This part holds and cools the flash of an underwater camera vehicle. It sits in a plastic hull wall, behind a flat window. Take the window's inner face as zero and measure inwards. The opening is 45 mm across down to 6 mm and 41 mm beyond; the wall's inside is round and ends between 10.5 and 14.4 mm, and there is free air to 30 mm. The window must rest on the hull, never on this part. The LED board is 38 mm across and 1.6 mm thick, with two M3 screws 28 mm apart, and it wants 3 mm of air above it. Its two-wire lead leaves through the middle of the back. Each flash takes 9 A at 9 V for 3 ms, at most twice a second. Keep the rise under 25 K in still air. 30 a year.

The mean heat is 9 × 9 × 0.003 × 2 = 0.5 W. Plastic around the lamp conducts poorly, so much of the heat has to go straight to the air inside the hull. A turned 6061 slug does that. It runs 22 mm in, and two grooves 2 mm wide and 3.4 mm deep bring its surface beyond the wall to about 39 cm². Still air hardly moves in grooves so narrow, though, so only the smooth outline counts, about 24 cm². At 8 W/m²K that passes 0.019 W/K, which alone would mean a rise of 25 K, with nothing in hand. The plastic carries the rest. A ring of it from 41 to 75 mm across has 31 cm² towards the hull's air, or 40 K/W, and the way to the ring's middle, through plastic 10.5 mm thick at 0.3 W/mK, adds 18 K/W. That passes another 0.017 W/K, and the rise is some 14 K.

A 44.8 mm rim rests on the step at 6 mm, and the 40.8 mm body passes through the smaller bore. The rim ends 0.2 mm short of the window, so the window bears on the hull and still keeps the part in. The board lies on a floor at 5 mm, in a 39 mm recess, with 3.4 mm of air above it. Two M3 threads 6 mm deep hold it, and a 10 mm bore passes the lead.

CAD program (build123d, mm):

```python
"""Lamp heat sink. The window's inner face is at z = 0, and inward is negative z."""

from collections import namedtuple
from build123d import *

Profile = namedtuple("Profile", "outside inside grooves", defaults=((), ()))  # (radius, along); grooves: root, rim, start, width
Drilling = namedtuple("Drilling", "place d depth thread sink reamed", defaults=(0, 0, False))  # thread: its depth; sink: across
PITCH = {2: 0.4, 2.5: 0.45, 3: 0.5, 4: 0.7, 5: 0.8, 6: 1, 11.11: 1.27}


def backward(points):
    """The same outline, run the other way."""
    turns = [(-p[2],) if len(p) > 2 else () for p in points[1:]] + [()]
    return [(*p[:2], *turn) for p, turn in zip(points, turns)][::-1]


EDGE = 0.5
WINDOW_CLEAR = 45
LAMP_STEP, LAMP_BORE, LAMP_FLOOR = 6, 41, 5
LAMP_BOARD_D = 38
LAMP_SCREWS = [(-14, 0), (14, 0)]
LAMP_SINK_L = 22
LAMP_RIM, LAMP_BODY = WINDOW_CLEAR / 2 - 0.1, LAMP_BORE / 2 - 0.1
LAMP_SINK = Profile([(LAMP_BODY - EDGE, -LAMP_SINK_L), (LAMP_BODY, EDGE - LAMP_SINK_L), (LAMP_BODY, -LAMP_STEP), (LAMP_RIM, -LAMP_STEP), (LAMP_RIM, -0.2)],
                    [(6, -LAMP_SINK_L), (5, 1 - LAMP_SINK_L), (5, -LAMP_FLOOR), (LAMP_BOARD_D / 2 + 0.5, -LAMP_FLOOR), (LAMP_BOARD_D / 2 + 0.5, -0.2)],
                    [(17, LAMP_BODY, z, 2) for z in (-19.5, -15.5)])
LAMP_SINK_HOLES = [Drilling(Pos(x, y, -LAMP_FLOOR), 3, 7.5, 6) for x, y in LAMP_SCREWS]


def outline(points, plane=Plane.XY):
    with BuildSketch(plane) as sketch:
        with BuildLine():
            for a, b in zip(points, [*points[1:], points[0]]):
                if len(b) > 2:
                    RadiusArc(a[:2], b[:2], -b[2])
                else:
                    Line(a[:2], b)
        make_face()
    return sketch.sketch


def turn(profile, axis=Axis.Y):
    """The body of revolution, and its grooves."""
    plane = Plane.XY if axis == Axis.Y else Plane.XZ
    inside = profile.inside or [(0, profile.outside[0][1]), (0, profile.outside[-1][1])]
    revolve(outline([*profile.outside, *backward(inside)], plane), axis)
    for root, lip, start, width in profile.grooves:
        revolve(outline([(root, start), (lip + 0.5, start), (lip + 0.5, start + width), (root, start + width)], plane), axis, mode=Mode.SUBTRACT)


def drill(holes):
    """Plain, reamed, tapped and countersunk holes, each with the drill's point."""
    for hole in holes:
        r = hole.d / 2
        core = r - PITCH[hole.d] / 2 if hole.thread else r
        mouth = [(hole.sink / 2, 0), (r, r - hole.sink / 2)] if hole.sink else [(r, 0)]
        thread = [(r, -hole.thread), (core, -hole.thread)] if hole.thread else []
        section = outline([(0, 0), *mouth, *thread, (core, -hole.depth), (0, -hole.depth - 0.6 * core)], Plane(hole.place * Rot(90, 0, 0)))
        revolve(section, hole.place.z_axis, mode=Mode.SUBTRACT)


with BuildPart() as part:
    turn(LAMP_SINK, Axis.Z)
    drill(LAMP_SINK_HOLES)

result = part.part
```
